Where two mitred tubes meet at a serving robot's elbow, a cross pin lines them up and gives the cover discs something to be screwed to in the middle.

- Both tubes are 50 mm wide. Their mitred edges have half-round notches that together form a 14.2 mm hole through both side walls.
- A 2 mm disc lies on each side, with a 6.6 mm hole in its centre for an M6 x 12 screw. The discs must lie flat on the tubes.
- Six smaller screws in each disc carry the arm's moment. The pin sees the tray's share of 57 N, and the pull of its own screws.
- A 3 mm cable passes above or below it, inside a space 72 mm high.
- Indoors and dry; hidden once fitted.
- Each robot has two: 120 a year.

Drawn aluminium bar of 14 mm goes into the 14.2 mm notches as bought, with 0.1 mm of play all round. So the lathe only faces, chamfers and taps the ends. Steel would add weight without need at 57 N.

The length equals the tubes' 50 mm. Longer, the pin would hold the discs off the tubes; much shorter, its screws would dish them inward.

Each M6 x 12 screw passes a 2 mm disc and enters 10 mm. I tap 12 mm deep and drill to 16 mm, so the screw clamps before it reaches the thread's end and the tap has room for chips. Between the two drillings 18 mm of solid bar remains, and 4 mm of wall stands round each thread. A chamfer of 0.5 mm at both ends helps the pin into the notches. Above and below it, over 25 mm stays free for the cable.

CAD program (build123d, mm):

```python
"""Elbow pin. Lies in the notches of both tubes, and centres the discs."""

from collections import namedtuple
from build123d import *

SIDES = (1, -1)  # the pin's two ends, +z and -z
PITCH = {3: 0.5, 4: 0.7, 5: 0.8, 6: 1, 8: 1.25}
Bore = namedtuple("Bore", "at along d depth tap drilled", defaults=(False, 0))


def bores(holes):
    """The solids that these holes take away."""
    solids = []
    for h in holes:
        way = Vector(h.along).normalized()
        solids.append(Solid.make_cylinder(h.d / 2, h.depth + 1, Plane(Vector(h.at) - way, z_dir=way)))
        if h.drilled:
            solids.append(Solid.make_cylinder((h.d - PITCH[h.d]) / 2, h.drilled, Plane(h.at, z_dir=way)))
    return solids


TUBE_WIDE = 50
ELBOW_PIN_D = 14
ELBOW_PIN_THREAD = 12
ELBOW_PIN_DRILLED = 16
ELBOW_PIN_HOLES = [Bore((0, 0, end * TUBE_WIDE / 2), (0, 0, -end), 6, ELBOW_PIN_THREAD, True, ELBOW_PIN_DRILLED) for end in SIDES]

with BuildPart() as pin:
    Cylinder(ELBOW_PIN_D / 2, TUBE_WIDE)
    chamfer(pin.edges().filter_by(GeomType.CIRCLE), 0.5)
    add(bores(ELBOW_PIN_HOLES), mode=Mode.SUBTRACT)

result = pin.part
```
